A motor in a surgical robot's boom tilts the head at the boom's end. A crank on the motor's shaft and an equal arm on the head are joined by this rod.

- Pins: 10 mm diameter, parallel, 283 mm apart, one on the crank and one on the head.
- Each pin leaves 6.4 mm between its shoulder and its head.
- The rod stays parallel to itself as the head tilts ±15°.
- Force: the motor's 60 N·m peak acts on as little as 29 mm of lever, so 2,060 N, push or pull.
- A crossbar in the boom reaches up to 2 mm above the line through the pins, between 76 and 125 mm from the crank's pin.
- Play at the pins shows up at the surgical tool.
- Four a year.

A straight rod would hit the crossbar, so this one is bowed: between the eyes it runs 5 to 17 mm above the pin line, which clears the bar by 3 mm at the lowest position.

The bow costs strength. The middle is 12 x 6 mm, and 2,060 N acts 11 mm off its centre: 29 MPa direct plus 157 MPa bending, 186 MPa in all. C45 yields at about 340 MPa, so it has the margin that I want in a part that holds up the head. As a strut it would buckle at about 5.6 kN.

It is milled from plate, 6 mm thick, which leaves 0.4 mm of side play on the pins. Both 10 mm eyes are reamed in the same set-up, so their distance and parallelism don't depend on re-clamping. The eyes are 16 mm wide. Both ends are alike, so either may go on the crank, as long as the bow points up. Blackening holds the oil that keeps off rust, without building up in the eyes; left dry, the rod would rust.

The part in build123d (millimetres):

```python
"""Tilt link."""

import math
from build123d import *

BOOM_L = 433
CRANK_X = 150
TILT_LINK_T = 6
LINK_EYE = 10
X = Vector(1, 0, 0)
Z = Vector(0, 0, 1)
CUT = Mode.SUBTRACT


def facing(point, way, x_dir=None):
    """The place at a point whose z axis points the given way."""
    way = Vector(way)
    return Location(Plane(point, x_dir or (X if abs(way.Z) > 0.9 else Z), way))


def outline(*corners):
    """A polygon of corners (x, y) or (x, y, radius)."""
    points, ends = [Vector(*c[:2]) for c in corners], []
    for k, (corner, point) in enumerate(zip(corners, points)):
        back, ahead = (points[k - 1] - point).normalized(), (points[(k + 1) % len(points)] - point).normalized()
        r, half = corner[2] if len(corner) > 2 else 0, math.radians(back.get_angle(ahead)) / 2
        run = r / math.tan(half)
        ends.append((point + back * run, point + (back + ahead).normalized() * (r / math.sin(half) - r) if r else None, point + ahead * run))
    edges = []
    for (start, middle, end), (following, _, _) in zip(ends, ends[1:] + ends[:1]):
        if middle is not None:
            edges.append(Edge.make_three_point_arc(start, middle, end))
        if (following - end).length > 1e-6:
            edges.append(Edge.make_line(end, following))
    face = Face(Wire(edges))
    return face if face.normal_at().Z > 0 else -face


def slab(sketch, z0, z1, mode=Mode.ADD):
    extrude(Plane.XY.offset(z0) * sketch, z1 - z0, dir=Z, mode=mode)


def drill(points, way, d, depth):
    """Holes from a face that looks the given way."""
    with Locations(*[facing(p, way) for p in points]):
        Cylinder(d / 2, depth, align=(Align.CENTER, Align.CENTER, Align.MAX), mode=CUT)


span = BOOM_L - CRANK_X
with BuildPart() as link:
    half = [(45, 17, 20), (-8, 8, 8), (-8, -8, 8), (20, -8, 10), (45, 5, 20)]
    slab(outline(*half, *[(span - x, y, r) for x, y, r in reversed(half)]), 0, TILT_LINK_T)
    drill([(0, 0, TILT_LINK_T), (span, 0, TILT_LINK_T)], Z, LINK_EYE, TILT_LINK_T)

result = link.part
```
